Four M4 screws hold a foam wing on an aircraft's pod. Tightened directly on foam they would sink in, so each needs a part that takes the clamping and spreads the wing's pull.

Datum is the seat in the wing's top, facing up. The seat is a 19.2 mm counterbore, open above. A 10.8 mm hole runs down from it. The plywood plate with the screw's nut lies 29 mm below the seat. The screw is M4 × 10 with a 7 mm head, 4 mm high, and is turned from above with a hex key.

In a 4 g pull-up with full elevator the wing lifts with up to 45 N at a screw. The part stays in the wing when it is taken off. Outdoor use, 12,000 a year.

A 10 mm screw can't span 29 mm of foam, so its head has to sit at the bottom of a well. The part is a flanged cup, injection moulded in PA6, which suits 12,000 a year.

The cup reaches down the full 29 mm and stands on the plywood. The screw clamps its 2 mm floor to the plate, so tightening puts no load on the foam. The floor has a 4.5 mm hole. The well is 7.6 mm wide at the bottom, just enough for the 7 mm head.

On top, a flange 18 mm across and 2 mm thick holds the wing down. It bears on about 163 mm² of foam, and 45 N / 163 mm² = 0.28 MPa. Light moulded foam, of about 30 g/l, yields at about 0.2 MPa, so the flange alone would sink in.

The cup must therefore be roughened and glued into its hole over the full 29 mm, with a glue that doesn't attack the foam. Its side has π × 10.3 mm × 29 mm = 940 mm², and 45 N / 940 mm² = 0.05 MPa, less than half of the 0.12 MPa or so that such foam bears in shear. The glue also keeps the part in the wing: without it, the 10.6 mm cup is loose in the 10.8 mm hole and can drop out.

The wall is 1.2 mm thick all the way. Outside and inside both taper by 0.6°, from 10.6 to 10.0 mm outside, so that the long cup leaves the mould.

The model, in build123d:

```python
"""Wing sleeve. Its flange bears on the wing at z = 0. The screw's head lies at the bottom of the well and clamps the floor to the nut plate."""

import math
from build123d import *

SADDLE_Z = 152
WASHER_Z = 181
WASHER_D = 18
WASHER_T = 2
WELL_D = 10.6
WELL_BORE = 7.6
sin, cos, tan = (lambda a, f=f: f(math.radians(a)) for f in (math.sin, math.cos, math.tan))

depth = WASHER_Z - SADDLE_Z
lean, hole = depth * tan(0.6), 4.5
with BuildPart() as sleeve:
    with BuildSketch(Plane.XZ):
        Polygon((WELL_BORE / 2 + lean, WASHER_T), (WASHER_D / 2 - 0.1, WASHER_T), (WASHER_D / 2, 0), (WELL_D / 2, 0), (WELL_D / 2 - lean, -depth),
                (hole / 2, -depth), (hole / 2, WASHER_T - depth), (WELL_BORE / 2, WASHER_T - depth), align=None)
    revolve()

result = sleeve.part
```
